The side skin of a cart's cabinet is 2 mm steel with a large door opening, and in front of the opening only a flat strip 33 mm wide is left before the sheet bends. This part lies on the inside of that strip and keeps it from giving way when a hand leans on it. Two M4 screws come through the skin, 260 mm apart on a line 24 mm from the opening's edge and 9 mm from the bend; on one side of the cart a hose notch begins 42 mm below the lower screw. It is used indoors, and 80 are needed a year, two to a cart.

A hand bends the strip out of its plane, so thickness counts most. The skin's 33 × 2 mm has a second moment of area of 22 mm⁴. A steel bar of 14 × 5 mm adds 14 × 5³ / 12 = 146 mm⁴, more than six times as much, for 170 g.

The 14 mm width puts the edge 7 mm from the screw line, 2 mm short of the bend, so the bar lies flat. It is 320 mm long, 30 mm past each screw, and stays 12 mm clear of the hose notch. One shape therefore does for both sides of the cart.

The M4 threads are cut straight into the bar. In 5 mm they have seven turns, and no nut has to be held inside the cabinet. Laser-cut S235, hot-rolled and pickled, with round ends needs no further work but tapping and paint.

CAD program (CadQuery, mm):

```python
"""Jamb."""

import cadquery as cq

JAMB_W = 14
JAMB_T = 5
JAMB_PITCH = 260

result = (
    cq.Workplane("XY")
    .slot2D(JAMB_PITCH + 60, JAMB_W)
    .extrude(JAMB_T)
    .faces(">Z")
    .workplane(origin=(0, 0, JAMB_T))
    .pushPoints([(-JAMB_PITCH / 2, 0), (JAMB_PITCH / 2, 0)])
    .hole(4)
)
```
